Wanted: the upright side wall of a tracked stair carrier's weather-tight, welded drive bay, 600 a year; positions are x, z in mm from the floor midway between the axles. It takes an 85 mm bearing boss at (−500, 102), a 25 mm idler axle that slides from x 491 to 508 at z 102, with its block's M8 screws at x 380 and 455, a 60 x 40 mm cross tube at (360, 54), an M14 hinge bolt at (550, 209), an outer plate's 14 mm pilot at (−315, 76) and M8 screws at (−345, 76), (−100, 84), (−100, 138) and (385, 138), and a gear unit's 8 mm dowels at (−366.5, 94) and (−408.5, 136) with M8 screws at (−386.5, 92), (−410.5, 116) and (−368.5, 134). M4 screws hold a motor driver at (−79, 84), (−79, 140), (29, 84) and (29, 140), and a fuse holder or receiver at (−266, 112) and (−194, 112). The hinge brings 24 kN through an 8 mm doubler that holds its pin and is welded to the wall's inner face; a deck pad brings 2.4 kN at z 265, x −533 to −429.

One plate can hold every position that the drive depends on, so the wall is a single laser-cut blank of 5 mm S355, which also welds readily. Its lower corners are rounded to 80 mm about the two axles. An ear of 30 mm radius surrounds the hinge and runs down into the top edge at 35 degrees, which spreads the hinge force along the wall.

At the other end a tab rises to z 265 for the deck pad. Its flat top is 98 mm long, so the pad sees 2,400 / (98 × 5) = 4.9 MPa.

The boss hole is 85.2 mm and the axle slot 25.2 mm wide. Pilot and dowel holes are reamed after the boss and the hinge's doubler are welded on, in the set-up that bores the boss's bearing seat, so that the welds can't shift them from the drive shaft. The second dowel's hole is then broached to a slot, 10 × 8.03 mm, that points at the first. The pair fixes the gear unit's angle without binding on small errors of pitch. Hand-touched outer edges are broken by 0.2 mm.

CAD program (build123d, mm):

```python
"""Wall, drawn flat from the brief's datum: x is x, y is the height z, and the thickness runs along the program's z."""

import math
from build123d import *

AXLE_X = 500
AXLE_Z = 102
WALL_T = 5
END_R = 80
KEEL_Z, WALL_TOP, COVER_Z = AXLE_Z - END_R, AXLE_Z + END_R, 195
END_X = AXLE_X + END_R
HINGE_X, HINGE_Z, EAR_R, EAR_SLOPE = 550, 209, 30, 35
TAB_X0, TAB_X1, TAB_TOP = -536, -418, 265
COVER_KNEE_X = -15
COVER_FRONT_X = 50
TAIL_KNEE = (-553, 165)
TAIL_Z = 124
CROSS_BEAM, CROSS_BEAM_X, CROSS_BEAM_Z, BEAM_PLAY = (60, 40, 3), 360, 54, 0.6  # passes through both walls to carry the track plates
POSTS = [(-345, 76), (-100, 84), (-100, 138), (385, 138)]  # x, z; a straight driver reaches each from across the chassis
PILOT_POST = (-315, 76)
PILOT = (14, 4.5)
TAKE_UP_X0, TAKE_UP_X1, TAKE_UP_W = 491, 508, 25.2  # the slots of the idler axle
BLOCK_SCREW_XS = (380, 455)
BOSS_D = 85
SLIP = 0.03
LEAD_IN = 0.6
MODULE = 2.5
GEAR_TEETH = 57
PINION_TEETH = 11
REDUCER_Z = 86
GEAR_CENTRES = MODULE * (GEAR_TEETH + PINION_TEETH) / 2
MESH = math.degrees(math.asin((AXLE_Z - REDUCER_Z) / GEAR_CENTRES))
REDUCER_X = -AXLE_X + GEAR_CENTRES * math.cos(math.radians(MESH))
HOUSING_TAPS, HOUSING_DOWELS, DOWEL = [(30, 6), (6, 30), (48, 48)], [(50, 8), (8, 50)], (8, 20)  # forward and up from the pinion
DOWEL_SLOT = (DOWEL[0] + 2, DOWEL[0] + SLIP)  # in the wall the first dowel has a round hole, and the second a slot that points at it
DRIVER_AT = (-25, 112)
DRIVER_HOLES = (108, 56)
SMALL_UNIT_AT = (-230, 112)
SMALL_UNIT_HOLES = 72
CLEARANCE = {3: 3.4, 4: 4.5, 5: 5.5, 6: 6.6, 8: 9, 10: 11, 12: 13, 14: 15}
EDGE_BREAK = 0.2  # brushed onto the outer edges after laser cutting


def outline(corners):
    """A face through corners (x, y), or (x, y, radius) where they are rounded."""
    with BuildSketch() as sketch:
        Polygon(*[c[:2] for c in corners], align=None)
        for x, y, radius in (c for c in corners if len(c) == 3):
            fillet(sketch.vertices().sort_by_distance((x, y, 0))[0], radius)
    return sketch.sketch


def break_edges(sheet, t, size):
    """Chamfers the sheet that is being built, t thick, wherever its two faces meet a cut."""
    normals = {}
    for face in sheet.faces():
        for edge in face.edges():
            normals.setdefault(edge, []).append(face.normal_at(edge @ 0.5))
    if size:
        chamfer([edge for edge, (a, *b) in normals.items() if b and abs(a.dot(b[0])) < 0.1 and abs(edge.length - t) > 0.01], size)


def stepped(steps, edge=1):
    """A contour (diameter, z) from z = 0 through steps (diameter, end), chamfered at both ends; a negative edge suits a bore."""
    points, z = [], 0
    for d, end in steps:
        points, z = points + [(d, z), (d, end)], end
    (first, _), (last, _) = points[0], points[-1]
    return [(first - 2 * edge, 0), (first, abs(edge)), *points[1:-1], (last, z - abs(edge)), (last - 2 * edge, z)]


def half_section(outside, bore=None):
    """Half the section, in XZ, of a round piece with those contours (diameter, z)."""
    inside = bore or [(0, outside[0][1]), (0, outside[-1][1])]
    return Plane.XZ * outline([(d / 2, z) for d, z in outside + inside[::-1]])


def pin_hole(d, length):
    """The room of a fitting hole along z, with a lead-in at both ends."""
    with BuildPart() as room:
        revolve(half_section(stepped([(d, length)], -LEAD_IN)), Axis.Z)
    return room.part


def grid(centre, pitch):
    return [(centre[0] + i * pitch[0] / 2, centre[1] + j * pitch[1] / 2) for i in (-1, 1) for j in (-1, 1)]


EAR_TANGENT = (HINGE_X - EAR_R * math.sin(math.radians(EAR_SLOPE)), HINGE_Z + EAR_R * math.cos(math.radians(EAR_SLOPE)))
EAR_RISE = math.tan(math.radians(EAR_SLOPE))
EAR_CORNER = (END_X, EAR_TANGENT[1] + (END_X - EAR_TANGENT[0]) * EAR_RISE, EAR_R)
WALL_TAPS = grid(DRIVER_AT, DRIVER_HOLES) + [(SMALL_UNIT_AT[0] + k * SMALL_UNIT_HOLES / 2, SMALL_UNIT_AT[1]) for k in (-1, 1)]
WALL_DOWELS, WALL_SCREWS = ([(REDUCER_X + x, REDUCER_Z + z) for x, z in holes] for holes in (HOUSING_DOWELS, HOUSING_TAPS))
WALL_REAMED = [(PILOT_POST, PILOT[0]), *((p, DOWEL[0]) for p in WALL_DOWELS)]


def dowel_slot():
    """About its middle, along the line through both dowels."""
    (x0, z0), (x1, z1) = WALL_DOWELS
    with BuildSketch() as sketch:
        SlotOverall(*DOWEL_SLOT, rotation=math.degrees(math.atan2(z1 - z0, x1 - x0)))
    return sketch.sketch


def axle_openings(block_screws):
    """The bearing boss's hole, the idler's slot and the tension block's screw holes."""
    with BuildSketch() as sketch:
        with Locations((-AXLE_X, AXLE_Z)):
            Circle(BOSS_D / 2 + 0.1)
        with Locations(((TAKE_UP_X0 + TAKE_UP_X1) / 2, AXLE_Z)):
            SlotCenterToCenter(TAKE_UP_X1 - TAKE_UP_X0, TAKE_UP_W)
        with Locations(*[(x, AXLE_Z) for x in block_screws]):
            Circle(CLEARANCE[8] / 2)
    return sketch.sketch


edge = EDGE_BREAK

ear_foot = EAR_TANGENT[0] - (EAR_TANGENT[1] - WALL_TOP) / EAR_RISE
with BuildPart() as wall:
    extrude(outline([(-END_X, KEEL_Z, END_R), (END_X, KEEL_Z, END_R), EAR_CORNER, (ear_foot, WALL_TOP, 100), (COVER_FRONT_X, WALL_TOP, 60),
                     (COVER_KNEE_X, COVER_Z, 60), (TAB_X1, COVER_Z, 33), (TAB_X1, TAB_TOP, 10), (TAB_X0, TAB_TOP, 10), (TAB_X0, 173, 14), (*TAIL_KNEE, 4), (-END_X, TAIL_Z, 4)]), WALL_T, dir=(0, 0, 1))
    break_edges(wall, WALL_T, edge)
    extrude(axle_openings(BLOCK_SCREW_XS), WALL_T, mode=Mode.SUBTRACT)
    with BuildSketch():
        with Locations((CROSS_BEAM_X, CROSS_BEAM_Z + BEAM_PLAY / 2)):  # the beam lies on the opening's lower edge
            RectangleRounded(CROSS_BEAM[0] + BEAM_PLAY, CROSS_BEAM[1] + BEAM_PLAY, 2 * CROSS_BEAM[2])
    extrude(amount=WALL_T, mode=Mode.SUBTRACT)
    with Locations((HINGE_X, HINGE_Z)):
        Hole(CLEARANCE[14] / 2)
    with Locations(*POSTS, *WALL_SCREWS):
        Hole(CLEARANCE[8] / 2)
    for place, d in WALL_REAMED:
        add(Pos(*place) * pin_hole(d, WALL_T), mode=Mode.SUBTRACT)
    extrude(Pos(*WALL_DOWELS[1]) * dowel_slot(), WALL_T, mode=Mode.SUBTRACT)
    with Locations(*WALL_TAPS):
        Hole(4 / 2)

result = wall.part
```
